On a spraying drone's landing gear, a level cross tube ties each pair of leaning legs. This part is one half of the joint between tube and leg. It lies on one side of the plane through both axes; an opposite half, which will follow this design, closes from the other side.

Datum: the point where the axes cross.
- The leg is 25 mm across, runs through the joint, and leans 19.5 degrees from square to the cross tube.
- The cross tube is 22 mm outside and 19 mm inside. Its end must stop 24 mm from the datum.
- Both tubes are already in place when the joint is fitted, and neither may be drilled.
- A hard landing pulls the cross tube outward with about 180 N.
- Rain, spray and daily hosing.
- Yearly need: 800 of this hand.

Because the tubes are in place first, the joint has to close round them from the sides. I mould each half in 30% glass-filled nylon, with 3 mm walls round 52 mm of leg and the last 21 mm of cross tube.

The half stops 0.5 mm short of the split plane. The pair therefore never meets face to face, and its screws pinch the tubes. Two ears near the mouth take tapping screws: one ear has a 2.5 mm pilot hole, the other a clearance hole. An 8 mm boss stands inside the joint at 20 mm from the datum. The cross tube's end butts against it at 24 mm, and an M3 bolt runs through it to close the joint near the leg.

The ears taper by 2 degrees and the clearance holes are conical, so the moulding draws. Only friction resists the 180 N pull, so that needs a pull test.

CAD program (build123d, mm):

```python
"""Cross tee left."""

from build123d import *

CUT = Mode.SUBTRACT
UP = (Align.CENTER, Align.CENTER, Align.MIN)
SIDES = (1, -1)
LEG_LEAN = 19.5
LEG_D = 25
EAR_W = 13
CROSS_D = 22
CROSS_STOP = 24
CROSS_MOUTH = 45
TEE_WALL = 3
TEE_EAR = 4.5
TEE_BOSS = (4, 15)
TEE_GAP = 1
TEE_PILOT = 2.5
TEE_DRAFT = 2


def rod(d, start, end, at=((0, 0),), plane=Plane.XY, mode=Mode.ADD):
    """Cylinders square to a plane, from one height above it to another."""
    with Locations(plane.offset(min(start, end))), Locations(*at):
        Cylinder(d / 2, abs(end - start), align=UP, mode=mode)


def hole(d, start, end, at=((0, 0),), plane=Plane.XY):
    rod(d, start, end, at, plane, CUT)


CROSS_TEE = (LEG_D, (-24, 28), LEG_LEAN, CROSS_D, CROSS_STOP, CROSS_MOUTH)


def tee_screws(through, ends, lean, branch, stop, mouth):
    """One through each ear, from opposite sides, and a bolt through the boss that the branch's tube stops on: x, z and half the grip."""
    return [*[(mouth - TEE_EAR - 1, s * (branch / 2 + TEE_WALL + 2.5), EAR_W / 2) for s in SIDES], (stop - TEE_BOSS[0], 0, TEE_BOSS[1])]


sizes = CROSS_TEE
side = -1

through, ends, lean, branch, stop, mouth = sizes
sleeve, (*ears, boss) = Plane(Rot(0, lean, 0)), tee_screws(*sizes)
with BuildPart() as half:
    rod(through + 2 * TEE_WALL, *ends, plane=sleeve)
    with BuildSketch(Plane.XZ):
        with Locations(Rot(0, 0, -lean) * Pos(0, sum(ends) / 2)):
            Rectangle(2 * through, ends[1] - ends[0])
    extrude(amount=through, taper=1, mode=Mode.INTERSECT)
    rod(branch + 2 * TEE_WALL, 0, mouth, plane=Plane.YZ)
    with BuildSketch(Plane.XZ):
        with Locations((ears[0][0], 0)):
            SlotCenterToCenter(2 * ears[0][1], 2 * TEE_EAR, rotation=90)
    extrude(amount=EAR_W / 2, taper=TEE_DRAFT)
    hole(through, -70, 70, plane=sleeve)
    hole(branch, TEE_WALL, mouth, plane=Plane.YZ)
    with Locations(Pos(boss[0], -branch / 2) * Rot(90, 0, 0)):
        Cone(TEE_BOSS[0], TEE_BOSS[0] - 0.2, TEE_BOSS[1] - branch / 2, align=UP)
        Cone(TEE_BOSS[0], TEE_BOSS[0] - 0.25, branch / 2, align=UP, rotation=(180, 0, 0))
    with Locations(Pos(boss[0], -TEE_BOSS[1]) * Rot(90, 0, 0)):
        Cone(TEE_BOSS[0] - 0.2, TEE_BOSS[0] + 0.2, 2, align=UP, mode=CUT)
    clear, pilot = ears[::-side]
    hole(TEE_PILOT, 0, EAR_W, [pilot[:2]], Plane.XZ)
    with Locations(*[Pos(x, 0, z) * Rot(90, 0, 0) for x, z, grip in (clear, boss)]):
        Cone(1.8, 1.6, TEE_BOSS[1] + 1, align=UP, mode=CUT)
    split(bisect_by=Plane(Pos(mouth) * Rot(0, 0, -1) * Rot(0, 90, 0)), keep=Keep.BOTTOM)
    split(bisect_by=Plane.XZ.offset(TEE_GAP / 2), keep=Keep.TOP)
    if side > 0:
        mirror(about=Plane.XZ, mode=Mode.REPLACE)

result = half.part
```
